Inside a 3.5 mm thick wafer fork, two vacuum channels 3.4 mm wide are milled from below and must be closed for -70 kPa. In mm from the fork's middle line and root datum, both start at (0, 15), run together to (0, -100), then part to (±44, -150) and end at (±44, -164). They lie in the floor of a recess 10.4 mm wide with round ends and 0.65 mm deep, and nothing may stand below the fork, which passes between wafers at 10 mm pitch; the yearly need is 400.

There is only 0.65 mm of depth, so the closure must be a thin bonded sheet. I take 0.5 mm 5052 and a glue line of 0.1 mm, which leaves it 0.05 mm inside the fork's underside.

That is stiff enough. Over a 3.4 mm channel, 0.07 MPa bends the sheet with only about 2 MPa. What matters is the joint, so the sheet is 10 mm wide and has 3.3 mm of bond on each side of the channel.

Both branches are one Y-shaped piece. Two separate strips would meet where the channels part, and the seam there could leak. It has no holes, since the air enters and leaves through the fork's upper side. The outline is cut by laser, and its seat in the fork stays bare metal so that the epoxy holds.

The model, in OpenSCAD:

```openscad
// Fork skin.

$fn = 96;

SIDES = [-1, 1];
FORK_W = 100;
FORK_GAP = 76;
PORT_Y = 15;
PRONG_X = (FORK_W + FORK_GAP) / 4;
PAD_Y = -164;
SKIN_W = 10;
SKIN_T = 0.5;
BLADE_WAYS = [for (s = SIDES) [[0, PORT_Y], [0, -100], [s * PRONG_X, -150], [s * PRONG_X, PAD_Y]]];

// A slot with round ends along a line of points.
module track(points, width) {
    for (i = [0 : len(points) - 2])
        hull() {
            translate(points[i]) circle(d = width);
            translate(points[i + 1]) circle(d = width);
        }
}

linear_extrude(height = SKIN_T)
    for (way = BLADE_WAYS)
        track(way, SKIN_W);
```
